Hands in wet gloves must hold a bolt cutter's steel handles without slipping. Design the grip that covers each handle's end.

- Handle: a painted tube, 23 mm outside, with a 0.5 mm chamfer at its end.
- A groove in the tube, 0.8 mm deep and 3 mm wide, runs from 9 to 12 mm from its end.
- Hand force: about 220 N square to the handle all day, and up to 1,100 N now and then.
- It must not slide or twist in use, and it goes on after the tool is assembled, without glue.
- Room for a gloved hand: at least 100 mm long and no more than 32 mm across.
- The tube's end must be covered, as the user may brace it on the ground or against the body.
- Frost, sun, mud and oil.
- 20,000 a year.

A soft TPE sleeve can be stretched on and holds by its own squeeze. Its bore is 22.2 mm, 0.8 mm under the tube, and a bead inside snaps into the tube's groove. The bead slopes toward the mouth, so it rides over the tube on the way in.

The grip is 114 mm long. Its closed end is 4 mm thick and domed, and covers the sharp rim of the tube. A 3 mm hole through it lets the air out as the grip goes on.

Outside, three shallow waves at 25 mm spacing give the fingers a hold, and a flare at the end stops the hand from sliding off. The crests are about 29 mm across. The wall runs from about 1.5 mm in the valleys to about 3.5 mm at the crests, thin enough to stretch.

It is injection moulded between two halves on a core. The material is soft enough to strip off over the bead.

The part in CadQuery (millimetres):

```python
"""Grip. z runs from its open mouth to its closed end; the tube's covered end lies at z = 110."""

import cadquery as cq

TUBE_D = 23
TUBE_L = 536
BEAD_AT, BEAD_W, BEAD_H = TUBE_L - 12, 3, 0.8  # the tube's groove, from the tube's other end; the grip's bead catches in it
GRIP_L, GRIP_MOUTH_R = 114, 13.8
GRIP_END, GRIP_VENT_D, GRIP_TIGHT = 4, 3, 0.8
GRIP_AT = TUBE_L + GRIP_END - GRIP_L
CREST_R, VALLEY_R = 15.2, 12.3  # corners of the waves, before they are rounded
FIRST_VALLEY, FIRST_CREST, WAVE, WAVES = 16, 36.5, 25, 3


def outline(corners):
    points = [c[:2] for c in corners]
    sketch = cq.Sketch().polygon([*points, points[0]])
    for x, y, radius in corners:
        if radius:
            sketch.vertices(cq.selectors.NearestToPointSelector((x, y, 0))).fillet(radius).reset()
    return sketch


def turned(points):
    """A solid of revolution from points (r, z) about Z."""
    return cq.Workplane("XZ").polyline(points).close().revolve(360, (0, 0), (0, 1))


def beaded_bore(d, depth, z):
    """The bore of the grip, with a bead at z."""
    r = d / 2
    bead = [(r, z), (r - BEAD_H, z + BEAD_W / 2), (r - BEAD_H, z + BEAD_W - BEAD_H / 2), (r, z + BEAD_W)]
    return turned([(0, 0), (r, 0), *bead, (r, depth), (0, depth)])


def grip_bore():
    return beaded_bore(TUBE_D - GRIP_TIGHT, GRIP_L - GRIP_END, BEAD_AT - GRIP_AT)


side = [(0, 0, 0), (GRIP_MOUTH_R, 0, 1.5), (VALLEY_R, FIRST_VALLEY, 40)]
for i in range(WAVES):
    side += [(CREST_R, FIRST_CREST + i * WAVE, 30), (VALLEY_R, FIRST_CREST + (i + 0.5) * WAVE, 10)]
side += [(CREST_R, GRIP_L - 3.5, 2.5), (TUBE_D / 4, GRIP_L, 20), (0, GRIP_L, 0)]
grip = (
    cq.Workplane("XZ")
    .placeSketch(outline(side))
    .revolve(360, (0, 0), (0, 1))
    .cut(grip_bore())
    .faces(">Z")
    .workplane(origin=(0, 0, 0))
    .hole(GRIP_VENT_D)
)

result = grip
```
